A small switch on a quadcopter's circuit board is worked through a hole in the roof. This part carries the finger's push to it. Heights are from the flat seat under the roof, on the hole's axis, up positive.

- Hole 7.4 mm across; the roof's outside is at about +1.6
- Switch key: 2.6 x 2 mm, top at −1.9, travel 0.25
- Switch body: 4.2 x 3.2 mm, top at −2.6
- A foam washer, 7.4 inside, 10.2 outside and 1 thick when free, is squeezed to 0.65 under the seat. It must keep the button lightly on the key although the board's height varies
- The button can't fall out, and can be felt with a fingertip
- Outdoor use, 40,000 a year

One round PC-ABS moulding does the job, parted at its flange so that it needs no slides.

The head is 7 mm across, with 0.2 mm a side in the hole. Its top is at +2, so it stands about 0.4 proud and remains proud when pressed 0.25. The upper edge is rounded by 0.5.

A flange 10.2 across keeps the button in. Its upper face is at −0.65, which gives the foam its fitted thickness. The foam then pushes the button down onto the key and takes up differences in the board's height. The flange's underside, at −1.7, stays 0.65 above the switch body even when pressed.

A central pin, 2.4 across, meets the key at −1.9. The space round it is cored out to 4.8, so the pin and the flange don't merge into one thick lump.

The part in CadQuery (millimetres):

```python
"""Power button."""

import cadquery as cq

BOARD = 1.0
PACK_Z = (85.4, 116.9)
BAY_TOP = PACK_Z[1] + 0.3
MAIN_Z = BAY_TOP + 1.3
POWER_SEAT_Z = 123.9
SWITCH_H = 2.5
BUTTON_D, BUTTON_RIM, FOAM_FITTED = 7, 10.2, 0.65  # the foam ring is 1 thick when free


def make_power_button():  # a foam ring on its rim keeps it lightly on the switch, wherever the board lies
    r, rim = BUTTON_D / 2, BUTTON_RIM / 2
    button = (
        cq.Workplane("XZ")
        .polyline([(0, 0.2), (2.4, 0.2), (2.4, -1.7), (rim, -1.7), (rim, -FOAM_FITTED), (r, -FOAM_FITTED), (r - 0.05, 2), (0, 2)])
        .close()
        .revolve(360, (0, 0), (0, 1))
        .faces(">Z")
        .edges()
        .fillet(0.5)
    )
    switch_z = MAIN_Z + BOARD + SWITCH_H - POWER_SEAT_Z
    peg = cq.Workplane("XY", origin=(0, 0, switch_z)).circle(2.4 / 2).extrude(0.4 - switch_z)
    return button.union(peg)


result = make_power_button()
```
